This is the core of a four-wheel bogie that runs on a 32 mm round rail under an inspection robot; 400 are needed a year. Datum is the middle of its top face. The wheels' middles lie 38.2 mm to each side, 30.5 mm down and 40 mm fore and aft, on axles that slope outward and down at 45°. Each wheel's M8 bolt clamps a 12 mm sleeve that must seat 22 mm inward of the wheel's middle; 12 mm of bolt remains beyond it. A vertical 16 mm bush ends 19.15 mm down, with an 18 mm washer and screw turning below it. A top plate takes two M5 screws 45 mm fore and aft, and end covers within 120 mm overall take three M4 each. The rail's crest is 52.6 mm down. The bogie carries up to 200 N, indoors.

Four wheels at 45° share 200 N, so each pushes with 200 / (4 × 0.707) = 71 N. The shape follows from the axles: two flanks square to them, so that every sleeve seats flat without a milled pocket.

That makes a constant V section, 71 mm wide at the top and 32 mm deep. It is extruded in 6063-T6. The year's blocks need about 46 m of it, and only sawing, drilling, reaming and threading remain. The V's tip is left off, which keeps the block over 20 mm above the rail.

The M8 threads run from the flanks out through the top face, so chips fall clear. The bolts engage 12 mm, one and a half diameters, enough in aluminium.

The bush's 16 mm seat is reamed. Below it a 20 mm bore, 12.85 mm deep, gives the washer room to turn. The 116 mm length leaves 2 mm at each end for a cover.

The model, in build123d:

```python
"""Bogie block."""

import math
from build123d import *

PITCH = {3: 0.5, 4: 0.7, 5: 0.8, 6: 1, 8: 1.25, 10: 1.5}
LEAD_IN = 0.5
CORNERS = [(-1, -1), (1, -1), (-1, 1), (1, 1)]
SIDES = (-1, 1)
RAIL_D = 32
RAIL_Z = 36
WHEEL_D = 76
WHEEL_W = 32
WHEEL_PITCH = 80
WHEEL_GAP = 6
LEAN = 45
SIN_LEAN = math.sin(math.radians(LEAN))
WHEEL_OFF = (WHEEL_D + RAIL_D) / 2 * SIN_LEAN  # a wheel's middle lies this far beside and above the rail's
BOGIE_T = 6.35
BOGIE_TOP = 111
BOGIE_SCREW = 45
BLOCK_TOP, BLOCK_L, BLOCK_H, BLOCK_LAND = BOGIE_TOP - BOGIE_T, 116, 32, 2
AXLE_X = WHEEL_OFF - (WHEEL_W / 2 + WHEEL_GAP) * SIN_LEAN
AXLE_Z = RAIL_Z + 2 * WHEEL_OFF - AXLE_X - BLOCK_TOP  # below the block's top
VEE = AXLE_X - AXLE_Z  # half width and depth of the whole V
END_SCREWS = [(-24, -6), (0, -12), (24, -6)]
SWIVEL_BUSH, SWIVEL_BUSH_TOP, SWIVEL_PLAY = (12, 16, 25), BOGIE_TOP - 0.5, 1.2  # the bush's bore, outside and length; its top's height; the gap between it and the washer below
SWIVEL_END = SWIVEL_BUSH_TOP - SWIVEL_BUSH[2] - SWIVEL_PLAY
CENTRED_DOWN = (Align.CENTER, Align.CENTER, Align.MAX)
Y = Vector(0, 1, 0)


def facing(point, way, across=None):
    """A place whose z axis points along way."""
    return Location(Plane(origin=point, x_dir=across, z_dir=way))


def flipped(places):
    return [place * Rot(180, 0, 0) for place in places]


def drilled(d, depth):
    Cylinder(d / 2, depth, align=CENTRED_DOWN, mode=Mode.SUBTRACT)


def tapped(m, depth):
    """A blind thread, with the tap drill two pitches deeper."""
    drilled(m, depth)
    drilled(m - PITCH[m], depth + 2 * PITCH[m])


def seat(d, depth):
    """A bore that fits, with its lead-in."""
    drilled(d, depth)
    Cone(d / 2, d / 2 + LEAD_IN, LEAD_IN, align=CENTRED_DOWN, mode=Mode.SUBTRACT)


def axle_places(sides=SIDES):
    return [facing((sx * AXLE_X, sy * WHEEL_PITCH / 2, AXLE_Z), (sx * SIN_LEAN, 0, -SIN_LEAN), Y) for sx, sy in CORNERS if sx in sides]


def block_end_places(out=0):
    return [facing((x, s * (BLOCK_L / 2 + out), z), Y * s) for s in SIDES for x, z in END_SCREWS]


BLOCK_SECTION = [(-VEE + BLOCK_LAND, 0), (-VEE + BLOCK_LAND, -BLOCK_LAND), (-VEE + BLOCK_H, -BLOCK_H), (VEE - BLOCK_H, -BLOCK_H), (VEE - BLOCK_LAND, -BLOCK_LAND), (VEE - BLOCK_LAND, 0)]

with BuildPart() as block:
    with BuildSketch(Plane.XZ):
        Polygon(*BLOCK_SECTION, align=None)
    extrude(amount=BLOCK_L / 2, both=True)
    seat(SWIVEL_BUSH[1], BLOCK_H)
    with Locations(*flipped([Pos(0, 0, -BLOCK_H)])):  # room for the washer and screw below the bush
        drilled(20, BLOCK_H - BLOCK_TOP + SWIVEL_END + SWIVEL_PLAY)
    with Locations(*[(0, s * BOGIE_SCREW) for s in SIDES]):
        tapped(5, 9)
    with Locations(*axle_places()):
        drilled(8, 26)  # M8
    with Locations(*block_end_places()):
        tapped(4, 7.5)

result = block.part
```
